Two-bolt flange bearings, UCFL 206, sit on the inner side of a conveyor's side plates, and their M14 bolts, 30 mm long and 117 mm apart, come in from outside through 4.76 mm of plate and 13 mm of flange. No spanner can reach the inner side, because a cup of 81 mm inner radius turns round the bearing there with about 30 mm of depth free behind the flange. Something must take the bolts' ends. The bearing's round boss, 76 mm across at the flange, stands in the middle. Each bearing carries up to 3 kN across the shaft; 1600 pieces are needed a year.

Two loose nuts would turn with their bolts. A single plate with both threads cannot turn, since each bolt stops the other's from spinning.

It is laser-cut from 12.7 mm steel, tapped M14 and zinc-plated. The bolts have 12.2 mm left after plate and flange, so they fill the thread without standing out into the cup.

A 77 mm hole drops over the bearing's boss. The outline is a disc of 52 mm radius drawn out to 16 mm radii round the threads, which leaves 13.5 mm of metal beside the hole. Its ends reach 74.5 mm from the shaft's axis, 6.5 mm short of the turning cup.

The model, in CadQuery:

```python
"""Bearing nut plate. It lies round the bearing's boss and takes both bolts, since no spanner reaches into the cup that turns round the bearing."""

from math import acos, cos, sin
import cadquery as cq

PLATE_13 = 12.7
UCFL_PITCH = 117
NUT_PLATE_R, NUT_PLATE_END_R, NUT_PLATE_BORE = 52, 16, 77
SIDES = (-1, 1)

lean = acos((NUT_PLATE_R - NUT_PLATE_END_R) / (UCFL_PITCH / 2))
mid_x, mid_y = NUT_PLATE_R * cos(lean), NUT_PLATE_R * sin(lean)
end_x, end_y = UCFL_PITCH / 2 + NUT_PLATE_END_R * cos(lean), NUT_PLATE_END_R * sin(lean)
tip = UCFL_PITCH / 2 + NUT_PLATE_END_R

result = (
    cq.Workplane("XY")
    .moveTo(mid_x, mid_y)
    .threePointArc((0, NUT_PLATE_R), (-mid_x, mid_y))
    .lineTo(-end_x, end_y)
    .threePointArc((-tip, 0), (-end_x, -end_y))
    .lineTo(-mid_x, -mid_y)
    .threePointArc((0, -NUT_PLATE_R), (mid_x, -mid_y))
    .lineTo(end_x, -end_y)
    .threePointArc((tip, 0), (end_x, end_y))
    .close()
    .extrude(PLATE_13)
    .faces(">Z").workplane(origin=(0, 0, PLATE_13))
    .hole(NUT_PLATE_BORE)
    .faces(">Z").workplane(origin=(0, 0, PLATE_13))
    .pushPoints([(s * UCFL_PITCH / 2, 0) for s in SIDES])
    .hole(14)
)
```
